- Turned by a knob, it raises and lowers a mower's cutting deck by 40 mm over 320°, in nine positions.
- Datum: the face it turns on, z up. A fixed pin, 12 high, centres it; it tapers from 11.75 mm across at the datum to 11.5 at its top.
- The deck's finger lies radially across radius 28, with a 2 mm round underneath. Its lowest point goes from z = 46.5 to 6.5 and presses down with 12 N.
- A 6 mm ball pushes up with 15 N at radius 22.
- A fixed stop, 20° wide, spans radius 32.2 to 35.7 up to z = 4. The hand brings 2.5 N·m against it.
- Seen from above and counted counter-clockwise from x, the finger lies at -31°, the ball at 90° and the stop from 180° to 200°. From the highest position, the part turns counter-clockwise to lower the deck.
- The lid's underside is at z = 77.8. Above it a 12 x 2 O-ring sits in a 15.2 mm seat from z = 79.4 to 82, then a 12.4 mm bore.
- The knob sits on the end, at z = 128.5, and must turn it without slip.
- Dry inside, wet above the lid. 100,000 a year.

Finger, ball, pin and O-ring all rub on this part, so it is acetal, which slides without grease. One moulding combines cam, detent plate and spindle.

The ramp is the top of a round wall at radius 28, 2.4 mm thick at its crest. It climbs 40 mm in 156 mm of arc, about 14°. That is too steep to trust to friction alone: the deck turns it back with 12 N x 28 mm x 0.26 = 0.09 N·m. Nine conical dimples, 40° apart, hold it. With flanks of 40° the ball resists with 15 N x 0.84 x 22 mm = 0.28 N·m.

A lug 20° wide meets the fixed stop at both ends, which leaves exactly 320°. At 2.5 N·m it takes about 74 N.

The spindle is hollow to keep its walls even. A 14.6 mm collar follows the O-ring up to its seat and keeps it there. Above, the shaft tapers slightly and carries the knob's flat.

CAD program (CadQuery, mm):

```python
"""Height cam. It turns about x = y = 0; z is counted from the lawn, so the brief's datum lies at z = 136.5 (CAM_Z)."""

import cadquery as cq
from math import cos, hypot, radians, sin, tan

DRAFT = 1.0
HEIGHTS, LIFT, KNOB_TURN = 9, 40, 320  # 20 to 60 mm in steps of 5; drawn at 60
SPINDLE_FLAT, SPINDLE_D, KNOB_FOOT, SPINDLE_TOP, SPINDLE_SHOULDER = 4.3, 12, 230, 265, 213.8
CAM_Z, CAM_R, RAMP_R, PIVOT_D = 136.5, 31, 28, 12
DECK_BEARING = -31
FINGER_Z, FINGER_R = 185, 2
DETENT_R = 22
DETENT_AT = 90
BALL_D = 6
BALL_Z = 134.7
LUG_ANGLE = 200
END_PLAY = 0.5
GLAND, GLAND_LEAD = (SPINDLE_D + 3.2, 2.6), (1.6, 18)
GLAND_Z = SPINDLE_SHOULDER + END_PLAY + GLAND_LEAD[0]


def lean(height, draft=DRAFT):
    """What a drafted wall gains or loses over a height."""
    return abs(height) * tan(radians(draft))


def polar(r, angle):
    return r * cos(radians(angle)), r * sin(radians(angle))


def ramp_height(angle):
    """The cam's ramp at an angle from the finger; it sinks by the lift over the knob's turn."""
    slope = LIFT / radians(KNOB_TURN) / (RAMP_R - 1.3)
    return FINGER_Z - FINGER_R * hypot(1, slope) - 0.02 + LIFT * angle / KNOB_TURN


top, plate, collar = ramp_height(12), CAM_Z + 3, GLAND[0] / 2 - 0.3
cam = (
    cq.Workplane("XZ")
    .polyline([
        (PIVOT_D / 2, CAM_Z), (CAM_R, CAM_Z), (CAM_R - 0.1, plate),
        (RAMP_R + 1.75, plate), (RAMP_R + 1.2, top), (RAMP_R - 1.2, top), (RAMP_R - 1.75, plate),
        (9.5, plate), (8.8, SPINDLE_SHOULDER), (collar + 0.05, SPINDLE_SHOULDER), (collar, GLAND_Z),
        (SPINDLE_D / 2 + 0.04, GLAND_Z), (SPINDLE_D / 2 - 0.45, SPINDLE_TOP - 1),
        (SPINDLE_D / 2 - 1.2, SPINDLE_TOP), (0, SPINDLE_TOP), (0, SPINDLE_TOP - 2.5),
        (2.2, SPINDLE_TOP - 2.5), (3.2, SPINDLE_SHOULDER - 3), (5.35, SPINDLE_SHOULDER - 5),
    ])
    .close()
    .revolve(360, (0, 0, 0), (0, 1, 0))
)

frames = [
    cq.Plane(
        origin=(0, 0, ramp_height(a)),
        xDir=(*polar(1, DECK_BEARING + a), 0),
        normal=(*polar(1, DECK_BEARING + a - 90), -lean(1)),
    )
    for a in range(-KNOB_TURN - 12, 9, 10)
]
window = [(RAMP_R - 4, 60), (RAMP_R - 4, 0), (RAMP_R + 4, 0), (RAMP_R + 4, 60)]
above_ramp = cq.Solid.makeLoft(
    [cq.Wire.makePolygon([frame.toWorldCoords(p) for p in window], close=True) for frame in frames]
)
cam = cam.cut(cq.Workplane(obj=above_ramp))

# meets the fixed stop at both ends of the turn
lug_end = LUG_ANGLE + 360 - KNOB_TURN - 20
lug = (
    cq.Workplane("XY", origin=(0, 0, CAM_Z))
    .polyline([
        polar(CAM_R - 1, LUG_ANGLE), polar(CAM_R + 4, LUG_ANGLE),
        polar(CAM_R + 4, lug_end), polar(CAM_R - 1, lug_end),
    ])
    .close()
    .extrude(plate - CAM_Z, taper=DRAFT)
)
cam = cam.union(lug)

flat = SPINDLE_FLAT
cam = cam.cut(
    cq.Workplane("XZ")
    .polyline([
        (flat + 0.3, KNOB_FOOT - 2), (9, KNOB_FOOT - 2),
        (9, SPINDLE_TOP + 1), (flat - 0.08, SPINDLE_TOP + 1),
    ])
    .close()
    .extrude(8, both=True)
)

apex = BALL_Z + BALL_D / 2 / sin(radians(50)) + 0.02
dimple = cq.Solid.makeCone(
    (apex - CAM_Z) * tan(radians(50)), (apex - CAM_Z - 1.4) * tan(radians(50)), 1.4
)
cam = cam.cut(
    cq.Workplane("XY", origin=(0, 0, CAM_Z))
    .polarArray(DETENT_R, DETENT_AT, 360, HEIGHTS)
    .eachpoint(lambda at: dimple.moved(at), True)
)

result = cam
```
